We need the cover that closes the palm side of a powered prosthetic hand, 300 a year. Datum: centre of the wrist joint, X to the fingertips, Y to the little finger, Z out of the back.

It is held from below on three chassis faces that look down, each with an M2 thread: (23, -4, -9.5), (66.5, -5, -9.5) and (33, 15, -1.5). The screws are M2 x 5 with 3.8 mm heads. The back cover meets it near z = -8, and the knuckle surround on a slant, from x = 88.7 on the thumb's side through 83.5 in the middle to 78.3 on the little finger's side. Behind it the wrist ring, 52 mm across, turns with its face at x = -0.2.

The thumb's gaiter sits in an oval opening shared with the back cover, half axes 25.5 and 15.5, centred at (42.5, -21.2, -15.8) and turned 153 degrees about X. Its groove takes a 1.6 mm edge, and the lip behind that reaches 1.1 mm past the opening and 1.9 mm deep. A rubber pad, 6.8 x 28 mm, is bonded across the palm at x = 79, y = -6.

Chassis parts reach down to z = -17.5. Stay above z = -30. A gripped object presses with up to 85 N. Expect sweat and dust.

This is a thin, doubly curved shell with deep screw wells and an opening cut on a slant. A mould for it would need slides, which 300 a year don't repay, so I sinter it in PA12, smooth it and paint it with the seats masked.

The wall is 1.6 mm, because the gaiter's groove asks for that at the opening. It is thinnest, 1.35 mm, on the slope between the opening and the knuckles. Three 6.6 mm posts rise from the wall to the chassis faces, so that the 85 N of a grip goes into the chassis and not into the seam. Each has a 4.2 mm well for the screw's head, which ends 2 mm short of the face. That leaves 3 mm of an M2 x 5 in the thread.

The seam runs at z = -8 and steps down to -10.5 on the thumb's side. An edge right on that line would touch the back cover, a front edge on the surround's slant would stand only 0.06 mm off the knuckle surround, and a rear edge at x = 0 only 0.2 mm off the turning wrist ring. Sintering strays by some 0.3 mm and paint adds to it, so the seam could land before the posts do and take the grip after all, the surround could push the cover back, and the wrist could rub. So all three edges stand back by 0.5 mm, the ends of the seam's step too, which leaves 0.5 mm at the seam, 0.56 mm at the surround and 0.7 mm at the wrist. Where the back cover or the surround strays toward this cover as well, 0.5 mm can still close, so the cover is first tried on dry and its edge filed wherever it touches. Then a soft silicone bead fills the seam and the gap along the surround against sweat and dust. The gap at the wrist stays open, because the ring turns there. Under the rubber pad the skin is cut flat at z = -17.4, which gives the bond an even face, and the wall follows it inside.

The model, in CadQuery:

```python
"""Palm cover."""

import math
import cadquery as cq

GAITER_LIP = (1.1, 1.9)
PALM_ROWS = ((0, -26, 26, -26, 26, 0, 2, 2, 15, 0, 0), (10, -29, 28, -26, 25.5, 0, 2.1, 2.3, 17, 0, 0), (28, -35, 33.5, -25.5, 25.4, 1, 2.5, 2.8, 21, 0, 0.02),
             (48, -38.5, 40.5, -24.5, 25.4, 3, 3, 3.2, 25, 0.5, 0.06), (68, -39.5, 43, -20.5, 24.8, 5, 3.5, 3.8, 27.2, 1.3, 0.1), (83.5, -39, 42.8, -18, 23.8, 7, 4, 4.4, 28.2, 3.2, 0.13))
COVER_WALL = 1.6
COVER_SEAM_Z = -8
EDGE_BACK = 0.5  # the edges stand back from the back cover, the surround and the wrist, so that the posts land first
THENAR = cq.Plane(cq.Location((42.5, -21.2, -15.8), (1, 0, 0), 153))  # the flat that the gaiter stands on
THENAR_A, THENAR_B = 25.5, 15.5
CREASE_END, CREASE_SLANT, CREASE_RISE = 32, 0.55, 0.7  # soft creases on the back of the hand, outside this cover
PALM_PAD, PALM_PAD_Z = (75.5, 82.5, -20, 8), -17.4  # x0, x1, y0, y1
DECK_Z = (-1.5, 3)
KEEL_Z = -9.5
PALM_POSTS = ((23, -4, KEEL_Z), (66.5, -5, KEEL_Z), (33, 15, DECK_Z[0]))


def polar(r, degrees):
    return r * math.cos(math.radians(degrees)), r * math.sin(math.radians(degrees))


def heading(a, b):
    return math.degrees(math.atan2(b[1] - a[1], b[0] - a[0]))


def round_z(d, z0, z1, at=(0, 0)):
    return cq.Workplane("XY", origin=(*at, z0)).circle(d / 2).extrude(z1 - z0)


def block(x0, x1, y0, y1, z0, z1):
    return cq.Workplane("XY").box(x1 - x0, y1 - y0, z1 - z0, centered=False).translate((x0, y0, z0))


def last_at(values, x):
    """The index of the last of the rising values that is not past x."""
    return sum(v <= x for v in values) - 1


def between(rows, x):
    """The row at x, on curves through the given rows that never overshoot them."""
    steps = [b[0] - a[0] for a, b in zip(rows, rows[1:])]
    rates = [[(v - u) / h for u, v in zip(a, b)] for a, b, h in zip(rows, rows[1:], steps)]
    slopes = [rates[0], *([2 * p * q / (p + q) if p * q > 0 else 0 for p, q in zip(a, b)] for a, b in zip(rates, rates[1:])), rates[-1]]
    k = min(max(last_at([r[0] for r in rows], x), 0), len(steps) - 1)
    t, h = (x - rows[k][0]) / steps[k], steps[k]
    return [(1 + 2 * t) * (1 - t) ** 2 * a + t * (1 - t) ** 2 * h * p + t * t * (3 - 2 * t) * b + t * t * (t - 1) * h * q for a, b, p, q in zip(rows[k], rows[k + 1], slopes[k], slopes[k + 1])]


def even(rows, count):
    x0, x1 = rows[0][0], rows[-1][0]
    return [between(rows, x0 + (x1 - x0) * i / (count - 1)) for i in range(count)]


def loop(points):
    edge = cq.Edge.makeSpline([cq.Vector(*p) for p in points], periodic=True, parameters=list(range(len(points) + 1)))
    return cq.Wire.assembleEdges([edge])


def spaced(points, count):
    """So many points at even steps along a fine outline, from its start."""
    run = [0]
    for a, b in zip(points, points[1:]):
        run.append(run[-1] + math.dist(a, b))
    spots = []
    for k in range(count):
        s = run[-1] * k / count
        i = last_at(run, s)
        spots.append(tuple(u + (v - u) * (s - run[i]) / (run[i + 1] - run[i]) for u, v in zip(points[i], points[i + 1])))
    return spots


def palm_section(row, wall=0.0, shift=0.0):
    """The palm's outline: a full oval whose back has a ridge over each finger drive."""
    x, y0, y1, z0, z1, mid, above, below, span, depth, skew = row
    y, half = (y0 + y1) / 2, (y1 - y0) / 2 - wall

    def rim(degrees):
        c, s = polar(1, degrees)
        n, high = (above, z1 - wall - mid) if s > 0 else (below, mid - z0 - wall)
        r = (abs(c) ** n + abs(s) ** n) ** (-1 / n)
        return half * r * c, mid + high * r * s

    crown = lambda u: (1 - abs(u / half) ** above) ** (1 / above)
    corner = heading((0, 0), (span / half, crown(span)))
    back = [(u := span * (1 - k / 9), mid + (z1 - wall - mid) * crown(u) - depth * (0, 0.14, 0.62, 1, 0.62, 0.14)[k % 6]) for k in range(18)]
    back = [(u, z + CREASE_RISE * min(x / 9, 1) * min(max((CREASE_SLANT * (CREASE_END - x) - abs(u)) / 3, 0), 1)) for u, z in back]
    rest = spaced([rim(180 - corner + (180 + 2 * corner) * k / 300) for k in range(301)], 30)
    return loop([(x + shift - skew * u, y + u, z) for u, z in rest[20:] + back + rest[:20]])


def palm_body(wall=0.0):
    rows = even(PALM_ROWS, 10)
    past = [-0.5, *[0] * 8, 0.5] if wall else [0] * 10
    return cq.Workplane(obj=cq.Solid.makeLoft([palm_section(row, wall, shift) for row, shift in zip(rows, past)]))


def round_opening(past, z0, z1):
    """An oval that reaches so far past the edge of the covers' opening."""
    return cq.Workplane(THENAR).workplane(offset=z0).ellipse(THENAR_A + past, THENAR_B + past).extrude(z1 - z0)


def thenar_flat(wall):
    return (
        cq.Workplane(THENAR)
        .transformed(rotate=(90, 0, 0))
        .polyline([(-50, 6 - wall), (-THENAR_A - 2.5, -wall), (THENAR_A + 2.5, -wall), (50, 14 - wall), (50, 30), (-50, 30)])
        .close()
        .extrude(50, both=True)
    )


def palm_shell():
    return (
        palm_body()
        .cut(thenar_flat(0))
        .cut(block(PALM_PAD[0], 95, -50, 50, -30, PALM_PAD_Z))
        .cut(palm_room())
        .cut(round_opening(0, -COVER_WALL - 0.2, 1))
        .cut(round_opening(GAITER_LIP[0] + 0.05, -COVER_WALL - GAITER_LIP[1] - 0.2, -COVER_WALL))
    )


def palm_room(wall=COVER_WALL):
    return palm_body(wall).cut(thenar_flat(wall)).cut(block(PALM_PAD[0] - wall, 95, -50, 50, -30, PALM_PAD_Z + wall))


def palm_side():
    """What lies on the palm's side of the seam between the covers, with all edges set back."""
    x, y0, y1, *_, skew = PALM_ROWS[-1]
    front = (
        block(-EDGE_BACK, 40, -70, 70, -50, 0)
        .rotate((0, 0, 0), (0, 0, 1), heading((0, 0), (1, skew)))  # along the surround's slant
        .translate((x, (y0 + y1) / 2, 0))
    )
    return (
        block(EDGE_BACK, 100, -60, 60, -40, COVER_SEAM_Z - EDGE_BACK)
        .cut(block(14 - EDGE_BACK, 72 + EDGE_BACK, -60, -20, COVER_SEAM_Z - 2.5 - EDGE_BACK, 0))
        .cut(front)
    )


def screw_posts(cover, spots, room):
    """Posts from a cover's wall up to the chassis, with a well for each screw's head."""
    for x, y, z in spots:
        cover = (
            cover.union(round_z(6.6, -30, z, (x, y)).intersect(room))
            .cut(round_z(4.2, -30, z - 2, (x, y)))
            .cut(round_z(2.4, -30, z + 1, (x, y)))
        )
    return cover


cover = palm_shell().intersect(palm_side())
result = screw_posts(cover, PALM_POSTS, palm_room(COVER_WALL / 2))
```
